Needed: 1,500 a year of the section that surrounds a robot joint's brake and carries its circuit boards. Millimetres, z forward from the rear face.
- Rear cover: 90 across, with a spigot 87.4 x 1.5. Four M2 screws on 83.5 from 45° reach z 5.7.
- Front housing: face at z 17.5, 90 across, with a spigot 69.97 x 2. M3 threads on 80 from 35° take screws from the rear, 16 long, of which 5 engage. A 2.5 dowel stands out 2 at radius 40, 270°.
- Encoder board, 74 across, lies at z 1.6. Four M2.5 studs on 66 from 45° and an M2 stud at x 31.75, y 0.2 reach 4 past that face. Two 2.5 dowels on 66, at 160° and 300°, locate both boards.
- A 55 mm ring spins at 3,030 rpm from z 3 to 6.
- The brake, 60 across, starts at z 6.5.
- Eight leads pass at 90° and two at 23°, about 39 from the axis.

One wall has to carry the boards while a ring spins through its middle. I turn the piece from thick 6061-T6 tube, then mill and anodise it.

The wall is 4 mm thick, as deep as the studs reach, and its 57 mm opening leaves 1 mm around the ring. In front of it the bore is 70 mm: it fits the front housing's spigot and leaves 5 mm around the brake for leads. A recess of 87.6 x 1.6 mm takes the cover's spigot without touching its end.

The M3 heads sink into 6 mm counterbores, which leave 11 mm under them. The motor's leads get a curved slot 10 mm wide, the brake's an 8 mm hole. The board dowels are pressed into holes reamed to 2.48 mm. The front dowel slides into one of 2.53 mm, so the housings come apart by hand.

CAD program (CadQuery, mm):

```python
"""Middle housing."""

from math import cos, radians, sin
import cadquery as cq

BODY_D = 90
MIDDLE_L = 17.5
SEAM = 0.2
LEAD = 0.3
PITCH = {2: 0.4, 2.5: 0.45, 3: 0.5}  # ISO metric coarse
CLEAR = {2: 2.4, 2.5: 2.9, 3: 3.4}  # ISO 273 medium
RUN_OUT = 3  # pitches of core hole under a blind thread
DOWEL_D = 2.5
DOWEL_TIGHT, DOWEL_FREE = DOWEL_D - 0.02, DOWEL_D + 0.03  # reamed


def polar(r, angle):
    return r * cos(radians(angle)), r * sin(radians(angle))


def bolt_circle(d, count, first=0):
    return [polar(d / 2, first + k * 360 / count) for k in range(count)]


COVER_SPIGOT_D = 87.6
COVER_SCREWS = bolt_circle(83.5, 4, 45)
PORT_X = 31.75  # x of the M2 stud
MIDDLE_RECESS, MIDDLE_WALL_T, MIDDLE_OPENING, MIDDLE_BORE = 1.6, 4, 57, 70
COVER_THREAD = 5.5
HOUSING_SCREWS, HOUSING_SINK_D, HOUSING_GRIP = bolt_circle(80, 4, 35), 6, 11
HOUSING_DOWEL, DOWEL_ROOM = [polar(40, 270)], 3
BOARD_CIRCLE = 66
STANDOFFS = bolt_circle(BOARD_CIRCLE, 4, 45)
PLUG_POST = (PORT_X, 0.2)  # the M2 stud's hole: its post backs the rear one of the two boards against a push or a drop
BOARD_DOWELS = [polar(BOARD_CIRCLE / 2, angle) for angle in (160, 300)]
WAY_ANGLE, BRAKE_WAY_ANGLE = 90, 23  # the motor's leads pass both housings at the first, the brake's this one at the second
PLUG_WAY = (35.5, 10, 38)  # radius, width, arc
BRAKE_WAY, BRAKE_WAY_D = polar(37, BRAKE_WAY_ANGLE), 8
MIDDLE_OUTSIDE = [(BODY_D, 0), (BODY_D, MIDDLE_L)]
MIDDLE_INSIDE = [(COVER_SPIGOT_D, 0), (COVER_SPIGOT_D, MIDDLE_RECESS), (MIDDLE_OPENING, MIDDLE_RECESS),
                 (MIDDLE_OPENING, MIDDLE_RECESS + MIDDLE_WALL_T), (MIDDLE_BORE, MIDDLE_RECESS + MIDDLE_WALL_T), (MIDDLE_BORE, MIDDLE_L)]


def section(outside, inside):
    """The sketch that a turned piece is revolved from."""
    return cq.Workplane("XZ").polyline([(d / 2, z) for d, z in outside + inside[::-1]]).close()


def bores(places, d, depth, z=0):
    return cq.Workplane("XY", origin=(0, 0, z)).pushPoints(places).circle(d / 2).extrude(depth)


def kidney(r, width, arc):
    inner, outer = r - width / 2, r + width / 2
    start, end = WAY_ANGLE - arc / 2, WAY_ANGLE + arc / 2
    return (
        cq.Workplane("XY")
        .moveTo(*polar(outer, start))
        .threePointArc(polar(outer, WAY_ANGLE), polar(outer, end))
        .tangentArcPoint(polar(inner, end), relative=False)
        .threePointArc(polar(inner, WAY_ANGLE), polar(inner, start))
        .tangentArcPoint(polar(outer, start), relative=False)
        .close()
    )


smallest, largest = cq.selectors.RadiusNthSelector(0), cq.selectors.RadiusNthSelector(-1)

housing = (
    section(MIDDLE_OUTSIDE, MIDDLE_INSIDE)
    .revolve(360, (0, 0, 0), (0, 1, 0))
    .faces("<Z").edges(smallest).chamfer(LEAD)
    .faces(">Z").edges(smallest).chamfer(LEAD)
    .edges(smallest).chamfer(LEAD)
    .edges(largest).chamfer(SEAM)
)

housing = (
    housing
    .cut(kidney(*PLUG_WAY).extrude(MIDDLE_L))
    .cut(bores([BRAKE_WAY], BRAKE_WAY_D, MIDDLE_L))
    .cut(bores(HOUSING_SCREWS, CLEAR[3], MIDDLE_L))
    .cut(bores(HOUSING_SCREWS, HOUSING_SINK_D, MIDDLE_L - HOUSING_GRIP))
    .cut(bores(COVER_SCREWS, 2, COVER_THREAD, MIDDLE_RECESS))
    .cut(bores(COVER_SCREWS, 2 - PITCH[2], COVER_THREAD + RUN_OUT * PITCH[2], MIDDLE_RECESS))
    .cut(bores(STANDOFFS, 2.5, MIDDLE_WALL_T, MIDDLE_RECESS))
    .cut(bores([PLUG_POST], 2, MIDDLE_WALL_T, MIDDLE_RECESS))
    .cut(bores(BOARD_DOWELS, DOWEL_TIGHT, MIDDLE_WALL_T, MIDDLE_RECESS))
    .cut(bores(HOUSING_DOWEL, DOWEL_FREE, -DOWEL_ROOM, MIDDLE_L))
)

result = housing
```
